A carriage runs on two flat steel rails, 100 mm wide and 20 mm thick, whose inner edges are 1,900 mm apart. Its wheels sit on the ends of 60 mm axles, which turn 80 mm above the rails, and they must also guide the carriage sideways. From the carriage's centre line, the bearing ends at 930 mm and the axle at 1,055 mm. A wheel carries up to 14.4 kN at 0.3 m/s and passes on 170 N m, for which the axle has a 10 mm cross hole 1,035.5 mm from the centre line. There is glass dust on the rails. Order quantity: 240 a year.

The axle height fixes the tread at 160 mm. Guiding comes from a flange on the inner side, 184 mm across and 12 mm thick. It reaches 12 mm down beside the 20 mm rail and runs 2.5 mm clear of its edge.

The tread is 72 mm wide, of which 67 mm bears on the rail. The contact pressure is 0.418 × √(14,400 × 210,000 / (67 × 80)), about 314 MPa, which C45 takes without hardening.

An 85 mm hub, 32 mm long, stands on the outer side, where the cross hole for a spring pin can be reached. The bore is 60.04 mm, so the wheel slides on. I turn tread and bore in one chucking to keep them concentric, and drill the hole afterwards. The wheel is blackened, since paint would wear off the tread.

The part in build123d (millimetres):

```python
"""Travel wheel. z = 0 is the flange's inner face, 935.5 from the carriage's centre line; z points outward."""

from math import atan2, cos, degrees, radians, sin
from build123d import *

AXLE_D = 60
TREAD_D, TREAD_W, FLANGE_D, FLANGE_W, TRAVEL_HUB = 160, 72, 184, 12, (85, 32)
TRAVEL_PIN_AT = FLANGE_W + TREAD_W + TRAVEL_HUB[1] / 2
SPRING_PIN = (10, 80)
RUN = 0.04
UP = (Align.CENTER, Align.CENTER, Align.MIN)
X, Y, Z = Vector(1, 0, 0), Vector(0, 1, 0), Vector(0, 0, 1)


def polar(r, angle, centre=(0, 0)):
    return centre[0] + r * cos(radians(angle)), centre[1] + r * sin(radians(angle))


def heading(a, b):
    return degrees(atan2(b[1] - a[1], b[0] - a[0]))


def cross_hole(d, z, size, way=X):
    return [(way * (d / 2) + Z * z, -way, size, d)]


def drill(holes):
    """Cuts holes (mouth, direction, diameter, depth) into the part that is being built."""
    for at, way, d, depth in holes:
        with Locations(Plane(Vector(at) - Vector(way), z_dir=way)):
            Cylinder(d / 2, depth + 1, align=UP, mode=Mode.SUBTRACT)


def half_section(*corners):
    """Half the section of a turned piece, from its corners (r, z) or (r, z, chamfer)."""
    points = []
    for before, corner, after in zip(corners[-1:] + corners, corners, corners[1:] + corners[:1]):
        points += [polar(corner[2], heading(corner, other), corner) for other in (before, after)] if len(corner) > 2 else [corner]
    with BuildSketch(Plane.XZ, mode=Mode.PRIVATE) as section:
        with BuildLine():
            Polyline(*points, close=True)
        make_face()
    return section.sketch


TRAVEL_WHEEL_HOLE = cross_hole(TRAVEL_HUB[0], TRAVEL_PIN_AT, SPRING_PIN[0], Y)

tread, end, bore = FLANGE_W + TREAD_W, FLANGE_W + TREAD_W + TRAVEL_HUB[1], (AXLE_D + RUN) / 2
with BuildPart() as wheel:
    revolve(half_section((bore, 0, 1), (FLANGE_D / 2, 0, 2), (FLANGE_D / 2, FLANGE_W, 3), (TREAD_D / 2, FLANGE_W), (TREAD_D / 2, tread, 2),
                         (TRAVEL_HUB[0] / 2, tread), (TRAVEL_HUB[0] / 2, end, 1), (bore, end, 1)), Axis.Z)
    drill(TRAVEL_WHEEL_HOLE)

result = wheel.part
```
